The flight battery of a survey drone lies on this tray, beside the hub, across three arms that fan out at 45 degrees.

Datum: the drone's centre, x outward along the middle arm.

- It rests on three clamps. M3 screws pass down through it at (208, ±16), (158.4, ±135.8) and (135.8, ±158.4) mm, and are tightened from above.
- The battery measures 150 x 50 x 35 mm and weighs 0.5 kg. It lies lengthwise across the middle arm and must not sit on screw heads.
- Two 25 mm straps go round battery and tray, one on each side of the middle arm, from 63 mm out.
- Hub equipment reaches x = 122 mm.
- A hard landing multiplies the battery's weight by about 6.5, to 32 N.
- Strong sun all day.
- 800 a year, one shape for both sides.

Sun and a warm battery point to white ASA: it stands ultraviolet light and heats less than a dark sheet. The tray is flat, so I rout it from 3 mm sheet and need no mould.

The battery deck runs from x = 125 to 198 mm and is 336 mm long. The middle screws lie outside it at x = 208 mm, so a nose reaches out to 223 mm for them and the battery lies flat inboard. The nose flares back to the straight edge 50 mm from the middle, just before a 25 mm strap centred at 63 mm begins.

For strength I ignore the middle clamp and take the 32 N over the 294 mm between the outer ones: with the battery's 150 mm in the middle, 32 x (294 / 4 - 150 / 8) / 110 mm³ is about 16 MPa, low for ASA. The six holes are 3.2 mm, and washers under the screw heads spread their load.

The part in build123d (millimetres):

```python
"""Upper tray."""

import math
from build123d import *

BOOM_STEP = 45
CORNER = 2
M3_CLEAR = 3.2
CLAMP_PITCH = 32
TRAY_CLAMPS, TRAY_THICK = 208, 3
TRAY_IN, TRAY_OUT, TRAY_HALF, TRAY_CUT = 125, 198, 168, 21
TRAY_NOSE, TRAY_NOSE_HALF = 223, 25


def turned(point, angle):
    c, s = math.cos(math.radians(angle)), math.sin(math.radians(angle))
    return point[0] * c - point[1] * s, point[0] * s + point[1] * c


def holes(points, diameter):
    """Round holes for a plate's sketch."""
    with BuildSketch(mode=Mode.PRIVATE) as sketch:
        with Locations(*points):
            Circle(diameter / 2)
    return sketch.sketch


TRAY_SCREWS = [turned((TRAY_CLAMPS, side * CLAMP_PITCH / 2), n * BOOM_STEP) for n in (-1, 0, 1) for side in (-1, 1)]


def tray_outline():
    half = [(TRAY_IN, TRAY_HALF), (TRAY_OUT - TRAY_CUT, TRAY_HALF), (TRAY_OUT, TRAY_HALF - TRAY_CUT),
            (TRAY_OUT, TRAY_NOSE_HALF + TRAY_NOSE - TRAY_OUT), (TRAY_NOSE, TRAY_NOSE_HALF)]
    with BuildSketch(mode=Mode.PRIVATE) as outline:
        Polygon(*[(x, -y) for x, y in half], *reversed(half), align=None)
        fillet(outline.vertices(), CORNER)
    return outline.sketch


with BuildPart() as tray:
    with BuildSketch():
        add(tray_outline())
        add(holes(TRAY_SCREWS, M3_CLEAR), mode=Mode.SUBTRACT)
    extrude(amount=TRAY_THICK)

result = tray.part
```
